We need 750 small gear wheels a year for the finger joints of an artificial hand. The wheel's own centre is the datum.

A hardened, ground steel worm drives it: single start, right-hand, module 0.6, 20° pressure angle, 7 mm pitch diameter, 8.2 mm over the crests, its axis 10.1 mm from yours. The ratio is 22:1. Inside the wheel sits a slipping ring, 8 mm outside and 4.8 mm long, which lets go at 2.4 Nm and presses outward all round. Two steel plates stand 5.1 mm apart, one on each side. The housing clears a radius of 7.9 mm.

Motion is slow, back and forth over about 90°, on the same teeth until the ring slips. Grease goes in once, for life. The wheel must carry the slip torque without damage.

Slow sliding against hardened steel with one fill of grease calls for phosphor bronze. The ratio sets 22 teeth and a 13.2 mm pitch diameter.

At 2.4 Nm the teeth carry 2.4 / 6.6 mm = 364 N. A straight-cut wheel would touch the worm at a point, so I hob the teeth with a cutter of the worm's own shape, fed straight in. The hollow throat then wraps the worm in line contact. Beyond the throat the gaps run out straight to the faces and let grease in. Feeding straight in does not cut these run-outs, so the same hob first passes along the wheel's axis, 0.24 mm short of full depth.

When the load stands at a tooth's tip, a second tooth shares it. Half of 364 N over the throat's 2.8 mm bends the tooth with 182 / (2.8 × 0.6 × 0.33) = 328 MPa, 0.33 being the Lewis factor for 22 teeth. Soft or cast bronze would yield, so the bar must be hard drawn, with a yield strength of at least 400 MPa.

The blank is turned from this bar, 15 mm across and 5 mm wide, which leaves 0.05 mm to each plate and 0.4 mm to the housing. The 8 mm bore holds the slipping ring, and 1.85 mm of bronze remains under the tooth roots to take its outward pressure. Both ends of the bore are chamfered for pressing the ring in.

The model, in build123d:

```python
"""Worm wheel."""

import math
from build123d import *

MODULE, TEETH, PRESSURE_ANGLE, BACKLASH = 0.6, 22, 20, 0.02
WHEEL_W, WHEEL_R, WORM_D, THROAT_W = 5, 7.5, 7, 2.8
PITCH_R = MODULE * TEETH / 2
CENTRES, THROAT_R, HOB_R = PITCH_R + WORM_D / 2, WORM_D / 2 - MODULE, WORM_D / 2 + 1.25 * MODULE
LEAD = math.pi * MODULE
WHEEL_BORE = 8


def polar(radius, angle):
    return Vector(radius, 0).rotate(Axis.Z, angle)


def rounded(points, radii, wall=0):
    """A closed wire through the points, each corner rounded by its radius, drawn in by wall."""
    corners = []
    for k, (here, r) in enumerate(zip(points, radii)):
        back, on = ((points[(k + step) % len(points)] - here).normalized() for step in (-1, 1))
        half, inward = math.acos(back.dot(on)) / 2, (back + on).normalized()
        if wall:
            here, r = here + inward * (wall / math.sin(half)), max(r - wall, 0.6)
        corners.append((here + back * (r / math.tan(half)), here + inward * (r / math.sin(half) - r), here + on * (r / math.tan(half)), r))
    edges = []
    for (start, middle, end, r), after in zip(corners, corners[1:] + corners[:1]):
        edges += [Edge.make_three_point_arc(start, middle, end)] if r else []
        edges.append(Edge.make_line(end, after[0]))
    return Wire(edges)


def outline(*corners):
    """A face through corners (x, y) or (x, y, radius)."""
    area = sum(a[0] * b[1] - a[1] * b[0] for a, b in zip(corners, corners[1:] + corners[:1]))
    corners = corners if area > 0 else corners[::-1]
    return Face(rounded([Vector(*c[:2]) for c in corners], [c[2] if len(c) > 2 else 0 for c in corners]))


def turned(*profile, axis=Axis.X, mode=Mode.ADD):
    """Revolves a profile of (place along the axis, diameter) about X or Z."""
    plane = Plane.XY if axis == Axis.X else Plane.ZX
    return revolve(plane * outline(*[(along, d / 2, *r) for along, d, *r in profile]), axis, mode=mode)


def tooth_gap(z):
    """The gap, across the wheel at z, that a hob of the worm's shape generates as it is fed straight in."""
    tip, flanks = math.sqrt(HOB_R**2 - z**2), []
    for side in (1, -1):
        rack = lambda y: (side * (LEAD / 4 + BACKLASH / 2 - (math.hypot(y, z) - WORM_D / 2) * math.tan(math.radians(PRESSURE_ANGLE)))
                          + LEAD * math.atan2(z, y) / math.tau)
        points = []
        for k in range(6):  # the hob's tip leaves the root; a flank's point cuts when its normal meets the pitch point
            y = tip - (tip - CENTRES + WHEEL_R + 0.1) * k / 5
            along = (WORM_D / 2 - y) * 0.002 / (rack(y + 0.001) - rack(y - 0.001)) if k else 0
            turn = math.atan2(along, CENTRES - y) - (along - rack(y)) / PITCH_R
            points.append(polar(math.hypot(along, CENTRES - y), math.degrees(turn)) + Vector(0, 0, z))
        flanks.append(points)
    one, other = flanks
    return Wire([Edge.make_spline(one), Edge.make_line(one[-1], other[-1]), Edge.make_spline(other[::-1]), Edge.make_line(other[0], one[0])])


half, bore = WHEEL_W / 2, WHEEL_BORE
edge, rim = THROAT_W / 2, half + 0.05 - THROAT_W / 2
run_out = lambda z, by: Pos(0, 0, by) * Rot(0, 0, math.degrees(by * MODULE / WORM_D / PITCH_R)) * tooth_gap(z)
gap = Solid.make_loft([run_out(-edge, -rim), run_out(-edge, -rim / 2), *[tooth_gap(edge * k / 2) for k in range(-2, 3)], run_out(edge, rim / 2), run_out(edge, rim)])
with BuildPart() as wheel:  # a tooth is on +X. The throat wraps the worm in line contact; beyond it the gaps run out straight, and let the grease in
    turned((-half, bore + 0.4), (-half, 2 * WHEEL_R), (half, 2 * WHEEL_R), (half, bore + 0.4), (half - 0.2, bore), (0.2 - half, bore), axis=Axis.Z)
    Torus(CENTRES, THROAT_R, mode=Mode.SUBTRACT)
    with PolarLocations(0, TEETH, 180 / TEETH):
        add(gap, mode=Mode.SUBTRACT)

result = wheel.part
```
